Shafts pass through the rear wall of a wok in plastic bushes. What holds each bush in the wall is your part; a machine has four, so plan for 1,600 a year.

The wall is 1.5 mm stainless steel with a 24.1 mm hole. Measure back from its inner face. The bush is 17.9 mm in diameter, and its front end must stand 3 mm inside the wok. Its flange, 48 mm across and 3 mm thick, seats 7 mm behind the datum. Two M4 knurled screws, 8 mm long under the head, clamp the flange at 19.5 mm to either side of the axis.

A jammed stirrer loads the bush with up to 124 N. Food at 250 °C must not leak past the bush's outside or through the screw holes, and the cook draws the bush out by hand.

It has to be welded in, washed and threaded, so I turn it from 304 bar and passivate it after welding.

A 24 mm spigot fills the wall's hole and ends flush with the inner face, which leaves no ledge for food. Behind it a 48 mm disc, 5.5 mm thick, lies on the wall and matches the bush's flange. The screws reach 5 mm into it. Their threads run through the disc but end against the wall, so they never open into the wok.

The bore is 18 mm, a 0.1 mm fit on the bush. A groove of 21.1 mm diameter, 2.6 wide, holds an O-ring of 2 mm cord. The gap to the bush is (21.1 − 17.9) / 2 = 1.6 mm, so the cord is squeezed by 20%. The bore's rear edge is bevelled to lead the bush in.

CAD program (FreeCAD, mm):

```python
"""Wok boss. z points back, out of the wok, from the bush's front end; the wall's inner face lies at z = 3."""

import FreeCAD as App
import Part
from FreeCAD import Vector
from math import cos, radians, sin

WALL = 1.5
WOK_TO = 216
BUSH_D = 18
BUSH_L = 10
BOSS_Y, BOSS_D, BOSS_SPIGOT, BUSH_PCD = 213, 48, 24, 39
BOSS_RING_Y = 220


def ring(d, count, start=0):
    return [(d / 2 * cos(radians(start + 360 * k / count)), d / 2 * sin(radians(start + 360 * k / count))) for k in range(count)]


def turned(*profile):
    """Revolves (diameter, z) corners about z."""
    points = [Vector(d / 2, 0, z) for d, z in profile]
    section = Part.Face(Part.makePolygon(points + points[:1]))
    return section.revolve(Vector(0, 0, 0), Vector(0, 0, 1), 360)


def rod(d, z0, z1, x=0, y=0):
    return Part.makeCylinder(d / 2, z1 - z0, Vector(x, y, z0))


BUSH_SCREWS = ring(BUSH_PCD, 2, 90)
BOSS_NOSE, BOSS_SEAT = WOK_TO - BOSS_Y, WOK_TO + WALL - BOSS_Y  # the bush stands proud, so that the paddle touches no metal
BOSS_OUT = [(BOSS_SPIGOT, BOSS_NOSE), (BOSS_SPIGOT, BOSS_SEAT), (BOSS_D, BOSS_SEAT), (BOSS_D, BUSH_L - 0.5), (BOSS_D - 1, BUSH_L)]
BOSS_IN = [(BUSH_D, BOSS_NOSE), (BUSH_D, BUSH_L - 0.5), (BUSH_D + 1, BUSH_L)]
BOSS_GROOVE = (21.1, BOSS_RING_Y - BOSS_Y - 1.3, BOSS_RING_Y - BOSS_Y + 1.3)  # squeezes a 2 mm cord by 20%

boss = turned(*BOSS_OUT, *BOSS_IN[::-1])
boss = boss.cut(rod(*BOSS_GROOVE))
for x, y in BUSH_SCREWS:
    boss = boss.cut(rod(4, 0, 2 * BUSH_L, x, y))

result = boss
Part.show(result)
```
